Inside a vacuum nozzle, a plunger carries the tip and gives way when a component touches the board. Its zero is the axis of a fixed cross pin, 1.5 mm in diameter, with the plunger fully out.

It slides in a 3 mm reamed bore that runs from −9.3 to +6.2 mm, and must move back 3 mm. Behind, it may reach −13.3 mm at the end of that stroke. The tip's 1.71 mm shank is pressed 3.5 mm into its front face, which lies at +13.95 mm.

A spring pushes it forward with 1.3 to 1.9 N. The pin must limit the stroke and the twist, and at rest there should be no play in angle. Air passes through the middle, past the pin, to a 0.5 mm hole in the tip, and should not be throttled on the way.

Allow for a 15 N push at the end of the stroke and millions of short strokes. 3,000 a year.

Wear and a close sliding fit point to a hard, ground piece, so this is 420 stainless, cut from capillary tube, hardened and ground to 2.99 mm. It is 23 mm long, and its tail stops 1.25 mm short of the limit when pushed in.

Both walls have a 1.6 mm slot for the pin. The slot's rear end is a right-angled V: the spring pulls it against the pin, which centres there without play. The front end is round and stops the stroke at 3 mm. In between, the core can turn about 2° each way.

The 1.7 mm bore grips the tip's shank. Past the pin it would leave only 0.11 mm² for air, less than the tip's 0.20. The rear 15 mm is therefore opened to 2.2 mm, which leaves 0.78 mm². The wall there is 0.4 mm, and 15 N on the pin presses it with about 13 MPa.

The part in build123d (millimetres):

```python
"""Nozzle core. The guide pin crosses both slots, whose ends are the stops.

z = 0 is the core's rear end, 9.05 mm behind the seated pin's axis; z runs toward the tip.
"""

from math import cos, radians, sin, sqrt, tan
from build123d import *

FINE_LEAD = 0.15  # chamfer on the tail's outer edge
DRILL_POINT = 118
PILOT_H = 2
HOLDER_GAP = 0.7  # between the motor's pilot and the nozzle's holder
HOLDER_L = 22.8
BASE_L = 4.5
NOSE_L = 4.8
PIN_D = 1.5
PIN_AT = 1.8
TRAVEL = 3
TUBE_D, TUBE_L, SLOT_W, SLOT_R = 2.99, 23, 1.6, 0.5
TUBE_BORE, AIRWAY_D, AIRWAY_L = 1.7, 2.2, 15  # the airway leaves four times the tip's bore beside the pin
SPRING_L = 7.8
SPRING_POCKET = 1.3
SEAT_L = 1.6
TIP_NECK_L = SEAT_L + 0.05
HOLDER_STATION = PILOT_H + HOLDER_GAP
NOZZLE_STATION = HOLDER_STATION + HOLDER_L
SPRING_STATION = NOZZLE_STATION + BASE_L + NOSE_L - SPRING_POCKET
SEAT_STATION = SPRING_STATION + SPRING_L
TIP_STATION = SEAT_STATION + SEAT_L
CORE_STATION = TIP_STATION - TIP_NECK_L - TUBE_L
SLOT_FROM = NOZZLE_STATION + PIN_AT - CORE_STATION
SLOT_POINT, SLOT_END = PIN_D / 2 * sqrt(2), TRAVEL + (PIN_D - SLOT_W) / 2  # from the seated pin: the V's point, and the centre of the round end
POINT_SLOPE = 1 / tan(radians(DRILL_POINT / 2))


def half_section(*points):
    """The sketch of (radius, z) corners that a round piece is revolved from."""
    with BuildSketch(Plane.XZ) as section:
        Polygon(*points, align=None)
    return section.sketch


def ring_section(outer_d, bore, z0, z1):
    return half_section((bore / 2, z0), (outer_d / 2, z0), (outer_d / 2, z1), (bore / 2, z1))


def radial(z, turn=0, radius=0):
    """The plane that faces outward from the axis at height z; its x runs along the axis."""
    out = Vector(cos(radians(turn)), sin(radians(turn)), 0)
    return Plane(out * radius + Vector(0, 0, z), x_dir=(0, 0, 1), z_dir=out)


side = SLOT_W / 2
with BuildPart() as core:
    revolve(ring_section(TUBE_D, TUBE_BORE, 0, TUBE_L), Axis.Z)
    chamfer(core.faces().sort_by(Axis.Z)[0].outer_wire().edges(), FINE_LEAD)
    revolve(half_section((0, 0), (AIRWAY_D / 2, 0), (AIRWAY_D / 2, AIRWAY_L), (0, AIRWAY_L + AIRWAY_D / 2 * POINT_SLOPE)), Axis.Z, mode=Mode.SUBTRACT)
    with BuildSketch(radial(SLOT_FROM)) as slot:
        Polygon((-SLOT_POINT, 0), (side - SLOT_POINT, -side), (SLOT_END, -side), (SLOT_END, side), (side - SLOT_POINT, side), align=None)
        fillet(slot.vertices().sort_by(Axis.X)[:3], SLOT_R)
        with Locations((SLOT_END, 0)):
            Circle(side)
    extrude(amount=TUBE_D, both=True, mode=Mode.SUBTRACT)

result = core.part
```
